Two people lift a 52 kg washing robot by one handle on each side. This is the bare handle, without feet or grip.

Datum: the body's vertical side, midway between the feet.
- Feet: two stainless plates, 4 mm thick, flat on the side, with 10.2 mm holes 180 mm apart.
- Grip: split foam sleeve, 24 mm outside, 140 mm long, for a 10 mm rod; it needs a straight seat.
- A rubber track runs below: its top is 45 mm under the datum, from 15 to 90 mm out. A gloved hand needs 80 mm between grip and track, and the handle may not stand out past the track.
- Load: 300 N upward at the grip.
- Outdoors, often wet, no paint to wear off.
- 400 a year.

The track decides the shape. A straight-out handle would leave the hand 33 mm above the rubber, so the legs run 33 mm out and then climb at 64 degrees. The grip's axis ends 71 mm up and 68 mm out. That leaves 104 mm under the grip and keeps its outside at 80 mm, within the track's edge.

The rod is 10 mm 304 stainless, bent cold, which welds to the feet and needs only passivating. All bends have a 20 mm radius, so one bending die makes them, and exactly 140 mm stays straight for the foam.

Taken as a simple beam, the grip bar sees 300 × 180 / 4 = 13.5 N m. Over 98 mm³ that is 138 MPa. With the pull at one end of the grip, the nearer foot carries 267 N, and 267 N × 68 mm gives 185 MPa. Both stay below the roughly 205 MPa at which annealed 304 yields.

CAD program (build123d, mm):

```python
"""Handle. Its origin lies on the cover's side between the feet; y points up and z outward."""

import math
from build123d import *

HANDLE_L = 180
ROD_D = 10
ROD_R = 20
HANDLE_OUT, HANDLE_LEG, HANDLE_ANGLE = 33, 79, 64


def polar(radius, angle, about=(0, 0)):
    return about[0] + radius * math.cos(math.radians(angle)), about[1] + radius * math.sin(math.radians(angle))


out, up = polar(HANDLE_LEG, HANDLE_ANGLE, (HANDLE_OUT, 0))
half = [(-HANDLE_L / 2, 0, 0), (-HANDLE_L / 2, 0, HANDLE_OUT), (-HANDLE_L / 2, up, out)]
with BuildPart() as handle:
    with BuildLine() as path:
        FilletPolyline(*half, *[(-x, y, z) for x, y, z in half[::-1]], radius=ROD_R)
    with BuildSketch():
        with Locations(half[0]):
            Circle(ROD_D / 2)
    sweep(path=path.wire())

result = handle.part
```
